A small line takes the hob clamp's pressure from its valve to a gauge on the same tank lid. Datum: the floor under the tank's middle, x right, y back, z up, in mm.

- Both fittings take 6 mm tube, 12 mm deep. The tube ends at (132, 134, 720), entering backward, and at (-341.5, -255, 494), entering to the left.
- Two clamps, 20 mm wide, hold it at y = 60, z = 494, at x = -130 and -25.
- A test coupling, 20 mm in diameter, points forward from x = 132, z = 558, as far as y = 111. A hose must screw straight onto it.
- The lid's face is at z = 482. A cooler reaches back to y = 46.
- On its way forward at the left, the line has the room from x = -281 to -261.
- Up to 60 bar, next to no flow, motor vibration.
- 200 a year.

There is almost no flow, so the 6 mm tube that the fittings take can have a thick wall: 6 x 1 mm steel. At 60 bar its wall sees 6 MPa x 4 mm / 2 mm = 12 MPa.

The line has five bends, all of 12 mm radius, so one bending tool makes them. From the valve it runs 44 mm forward, which leaves a straight end for the bite ring. It then slopes down and 21 mm to the left, which carries it past the test coupling with 8 mm to spare beside it. Next it drops to z = 494, runs left through both clamps at y = 60, and turns forward at x = -276, inside the free strip. The last bend leads it into the gauge's fitting. The developed length is about 1.02 m.

It is painted red, with its ends masked so that the bite rings grip bare steel.

The part in CadQuery (millimetres):

```python
"""Hob clamp line. The origin is the tube's end at the valve, which lies at (132, 134, 720) from the brief's datum."""

import math
import cadquery as cq

G18 = (9.73, 0.907)
TANK_TOP = 471
TRAY_T = 3
LID_T = 6
LID_SPACER = (6.4, 12, 2)
END_SCREW_X = 375
STACK_Y, MANIFOLD_TOP = 200, 620
STATION_PITCH = 57
STATIONS = [-153 + k * STATION_PITCH for k in range(7)]
STACKED = STATIONS[3:6]
SANDWICH_H = 40
TAP_FACE = -50
BAR_X = -END_SCREW_X
BAR_W = 35
GAUGE_Y = [-255 + 100 * k for k in range(5)]
LINE_STUD = (G18, 6, 14, 12, 28)
STAB = 12
LINE_Z, LINE_TILT, LINE_KNEE, LINE_REACH = 494, 30, 42, 60
LINE_LANES = [(-276, 60), (-284, 75), (-292, 90)]  # x along the gauge bar, y along the manifold

DOWN_LEFT = cq.Vector(-math.sin(math.radians(LINE_TILT)), 0, -math.cos(math.radians(LINE_TILT)))
TAP_STUDS = [
    cq.Plane((x, STACK_Y + TAP_FACE, MANIFOLD_TOP + 2.5 * SANDWICH_H), (1, 0, 0), (0, -1, 0))
    for x in reversed(STACKED)
]
BAR_STUDS = [cq.Plane((BAR_X + BAR_W / 2, y, LINE_Z), (0, 1, 0), (1, 0, 0)) for y in GAUGE_Y]


def in_stud(place, fitting):
    return place.toWorldCoords((0, 0, fitting[4] - STAB))


def gauge_line(k):
    """From a reducing valve down to the lid, and round to its gauge."""
    corner = TAP_STUDS[k].toWorldCoords((0, 0, LINE_REACH))
    end = in_stud(BAR_STUDS[k], LINE_STUD)
    x, y = LINE_LANES[k]
    knee = corner + DOWN_LEFT * LINE_KNEE
    return [
        in_stud(TAP_STUDS[k], LINE_STUD),
        corner,
        knee,
        cq.Vector(knee.x, y, LINE_Z),
        cq.Vector(x, y, LINE_Z),
        cq.Vector(x, end.y, LINE_Z),
        end,
    ]


d, wall, radius, corners = 6, 1, 12, gauge_line(0)
points = [p - corners[0] for p in corners]
path = cq.Wire.makePolygon(points).fillet(radius)

tube = cq.Workplane("XZ").circle(d / 2).circle(d / 2 - wall).sweep(path)

result = tube
```
